Small wings at the ends of a model helicopter's flybar steady its rotor, and this is one of them. The flybar is a 3 mm wire that ends 220 mm from the mast, with M3 thread on its last 16 mm. The paddle's root starts at 182 mm. At 197 mm a lock pin, 6 mm across and 10 long, sits crosswise on the wire and is clamped to it by a grub screw, to keep the paddle from unscrewing or losing its angle. At 2,000 rpm each gram pulls outward with about 10 N. The wing pitches 20° each way about the wire and should need little force to do so. It meets grass in bad landings; 2,000 are needed a year.

Its own mass is its main load, so the wing is thin: 80 mm long, 44 mm in chord and 4.4 mm thick. In glass-filled nylon that comes to about 14 g, hence 140 N of pull. The last 14 mm of the flybar's thread hold it: 140 N over some 66 mm² of nylon thread is about 2 MPa.

The wire runs 13 mm behind the leading edge, at 30 % of the chord. The air's force acts near a quarter, so its lever is only about 2 mm and pitching stays light.

Wire and thread need more depth than the section has, so a boss 8 mm across runs along the root. A second boss round the lock pin's hole lets the pin key the paddle.

The mould parts on the chord. A slide from the root cores the bore, whose far end is tapped afterwards.

CAD program (FreeCAD, mm):

```python
"""Paddle. From its root along x, leading edge toward y."""

import math
import FreeCAD as App
import Part
from FreeCAD import Vector

AXIAL = App.Placement(Vector(0, 0, 0), App.Rotation(Vector(0, 1, 0), 90))  # lays a round piece along x
X = Vector(1, 0, 0)
Z = Vector(0, 0, 1)
PITCH = {2: 0.4, 2.5: 0.45, 3: 0.5, 4: 0.7, 7: 0.5}  # M7 is a fine thread
FLYBAR_D = 3
FLYBAR_L = 440
PADDLE_R = 182
PADDLE_L = 80
PADDLE_THREAD = 14
PADDLE_LOCK_X, PADDLE_LOCK_D, PADDLE_LOCK_L = 15, 6, 10


def outline(points):
    """A polygon."""
    return Part.Face(Part.makePolygon(points + points[:1]))


def spin(profile, at):
    """Revolves (radius, height) points about the z of a place."""
    face = outline([Vector(r, 0, h) for r, h in profile])
    return face.revolve(Vector(0, 0, 0), Z, 360).transformed(at.toMatrix())


def drill(shape, at, way, d, depth):
    return shape.cut(Part.makeCylinder(d / 2, depth, at, way))


def tap(shape, at, way, size, depth):
    """A blind tapped hole with its core hole beyond the thread."""
    shape = drill(shape, at, way, size, depth)
    return drill(shape, at, way, size - PITCH[size], depth + 2.5 * PITCH[size])


def aerofoil(x, nose, tail, thick):
    """A symmetric section across x, from its leading edge at y = nose to a blunt trailing edge at y = tail."""
    crest, edge = nose - 0.28 * (nose - tail), 0.4
    top, bottom = Vector(x, crest, thick / 2), Vector(x, crest, -thick / 2)
    tail_top, tail_bottom = Vector(x, tail, edge), Vector(x, tail, -edge)

    front = Part.BSplineCurve()
    front.interpolate(
        Points=[bottom, Vector(x, nose, 0), top],
        Tangents=[Vector(0, 1, 0), Vector(0, 0, 1), Vector(0, -1, 0)],
        TangentFlags=[True, True, True],
    )

    # the flanks are arcs that leave the crest parallel to y
    run, drop = crest - tail, thick / 2 - edge
    radius = (run**2 + drop**2) / (2 * drop)
    half = math.asin(run / radius) / 2
    mid_y = crest - radius * math.sin(half)
    mid_z = thick / 2 - radius * (1 - math.cos(half))

    return Part.Wire([
        front.toShape(),
        Part.Arc(top, Vector(x, mid_y, mid_z), tail_top).toShape(),
        Part.LineSegment(tail_top, tail_bottom).toShape(),
        Part.Arc(tail_bottom, Vector(x, mid_y, -mid_z), bottom).toShape(),
    ])


PADDLE_BORE = FLYBAR_L / 2 - PADDLE_R


def paddle_socket():
    """The plain part of its bore, with draft."""
    return [(0, 0), (FLYBAR_D / 2 + 0.35, 0), (FLYBAR_D / 2 + 0.1, PADDLE_BORE - PADDLE_THREAD), (0, PADDLE_BORE - PADDLE_THREAD)]


part = Part.makeLoft([aerofoil(4, 10, -24, 4.2), aerofoil(14, 13, -31, 4.4), aerofoil(PADDLE_L, 13, -31, 4.2)], True, True)
tip = outline([Vector(PADDLE_L + 2, 18, -5), Vector(PADDLE_L + 2, -35, -5), Vector(PADDLE_L - 11, -35, -5)])
part = part.cut(tip.extrude(Vector(0, 0, 10)))
hub = spin([(0, 0), (3.6, 0), (4, 1), (4, 26), (3.2, PADDLE_BORE), (1, PADDLE_BORE + 10), (0, PADDLE_BORE + 10)], AXIAL)
part = part.fuse(hub).removeSplitter()
boss = spin([(0, -4.2), (4.4, -4.2), (4.5, 0), (4.4, 4.2), (0, 4.2)], App.Placement(Vector(PADDLE_LOCK_X, 0, 0), App.Rotation()))
part = part.fuse(boss).removeSplitter()
part = part.cut(spin(paddle_socket(), AXIAL))
part = tap(part, Vector(0, 0, 0), X, FLYBAR_D, PADDLE_BORE + 1)
part = drill(part, Vector(PADDLE_LOCK_X, 0, -PADDLE_LOCK_L), Z, PADDLE_LOCK_D + 0.05, 2 * PADDLE_LOCK_L)

result = part.removeSplitter()
Part.show(result)
```
